When a switch contact opens, this plate has to pull the arc away from the blades and cool it. It stands in a moulded slot 1.0 mm wide, 9.7 mm long and 2.5 mm deep; taking x along the slot from the point where it crosses the path of the contact points, and z from the slot's floor, the slot runs from x = -2.1 to 7.6 and a wall closes the chamber at z = 19.5. A pair of blades 5.6 mm thick over both, centred on z = 6.5, sweeps across the slot as far out as x = 3.8 and must never touch the plate; each product has 16, so 480,000 are needed a year.

The plate must be magnetic to draw the arc in, so it is mild steel, 0.91 mm thick for the 1.0 mm slot. At this number it is blanked in one die and zinc plated.

It is 9.5 mm long and 19.4 high, which leaves 0.1 mm under the closing wall, so the wall keeps it in its slot. A notch 8 mm high opens toward the blades and leaves 1.2 mm on each side of the pair. Its floor is at x = 4.4, 0.6 mm beyond the blades' reach.

The leg below the notch is 2.5 mm high, just the depth of the slot, and the web behind the notch is 3.1 mm. Both are well over one sheet thickness, so they blank cleanly. One outer corner is cut off by 4 x 5 mm, and the corners are rounded to 0.6 mm.

The model, in build123d:

```python
"""Arc plate. X is the brief's x; Y is its z plus 2 mm, so the slot's floor lies at Y = WALL. Z runs through the thickness."""

from build123d import *

CUT = Mode.SUBTRACT
WALL = 2
PITCH = 23.5
POLE = PITCH - WALL
KNIFE_Z = 8.5
ARC_PLATE = 0.91
ARC_IN = -2
ARC_OUT = 7.5
ARC_NOTCH = (4.4, 4)


def span(x0, x1, y0, y1, mode=Mode.ADD):
    Polygon((x0, y0), (x1, y0), (x1, y1), (x0, y1), align=None, mode=mode)


WIDE_TO = POLE - 0.1

with BuildPart() as plate:
    with BuildSketch() as outline:
        Polygon((ARC_IN, WALL), (ARC_OUT, WALL), (ARC_OUT, WIDE_TO - 5), (ARC_OUT - 4, WIDE_TO), (ARC_IN, WIDE_TO), align=None)
        span(ARC_IN, ARC_NOTCH[0], KNIFE_Z - ARC_NOTCH[1], KNIFE_Z + ARC_NOTCH[1], CUT)
        fillet(outline.vertices(), 0.6)
    extrude(amount=ARC_PLATE / 2, both=True)

result = plate.part
```
